When the drone's nose wheel rises, its fork pulls a piston down inside the steering tube. We need the link between the two, one per aircraft and 100 a year.

Datum: the fork's pin, 5.95 mm thick, between two plates that are 38 mm apart inside. The fork can shift on the tube by 0.15 mm to each side. It turns on a like pin through the tube, 48 mm lower, and the play of 0.05 mm in tube and plates lets it lean sideways by 0.2°. With the leg extended, the piston's pin is 98 mm above it and 20 mm behind, on the axis of the 22 mm tube. That pin is also 5.95 mm; it passes through slots in the tube and sticks out on both sides, for up to 32 mm overall. During the stroke the fork's pin swings forward to 45 mm ahead of the tube's axis, so the link leans from 12° to 27°.

The pull reaches 1155 N at the end of the stroke. The link must touch neither tube nor tyre. It works in the open, in dust and rain.

The tube stands between the two pins, so the link has to straddle it. It is a U cut by laser from 10 mm plate of 7075-T6, tumbled and anodised, with both 6 mm holes drilled across it, 100 mm apart.

The crossbar at the bottom is 37.6 mm wide and fills the fork with 0.2 mm on each side, which keeps the link near the middle. With the leg extended it passes 2.5 mm ahead of the tube, its closest approach. From 8 mm above the pin the U opens to 24.6 mm, which leaves 1.3 mm on each side of the tube. Most of that is needed: the fork shifts by 0.15 mm and the link in the fork by 0.2 mm. The fork's lean of 0.2° moves the arms' ends, 153 mm above its pivot, by 0.53 mm, and the play of 0.05 mm on the fork's pin, both in the plates and in the link, by another 0.26 mm. Together this is 1.14 mm, so in a U of 22.6 mm, with 0.3 mm on each side, the arms could rub on the tube. The arms end 32 mm apart outside, as the piston's pin allows.

Each arm is 3.7 x 10 mm. Beside the pin hole 14.8 mm² remains, and half of 1155 N gives 39 MPa. Strength is ample; the width is there for bearing area, since the pins turn without grease.

The model, in build123d:

```python
"""Yoke. The link from the fork's lever to the piston; y runs along it."""

from build123d import *

STRUT_D = 22
FORK_HALF = 19
YOKE_LENGTH = 100
YOKE_THICK = 10
PIN_D = 6


def span(x0, x1, y0, y1):
    return outline([(x0, y0), (x1, y0), (x1, y1), (x0, y1)])


def outline(corners):
    return Face(Wire.make_polygon([Vector(*c) for c in corners]))


def rod(d, start, end):
    way = Vector(*end) - Vector(*start)
    return Solid.make_cylinder(d / 2, way.length, Plane(Vector(*start), z_dir=way))


def rounded(face, radius):
    return face.fillet_2d(radius, face.vertices())


YOKE_HALF = STRUT_D / 2 + 5


def across(d, z, y=0):
    return rod(d, (-50, y, z), (50, y, z))


with BuildPart() as part:
    with BuildSketch():
        add([span(-FORK_HALF + 0.2, FORK_HALF - 0.2, -7, 7), span(-YOKE_HALF, YOKE_HALF, 0, YOKE_LENGTH + 7)])
        add(rounded(span(-STRUT_D / 2 - 1.3, STRUT_D / 2 + 1.3, 8, 2 * YOKE_LENGTH), 4), mode=Mode.SUBTRACT)  # the arms' ends can move 1.14 sideways
    extrude(amount=YOKE_THICK / 2, both=True)
    add([across(PIN_D, 0, y) for y in (0, YOKE_LENGTH)], mode=Mode.SUBTRACT)

result = part.part
```
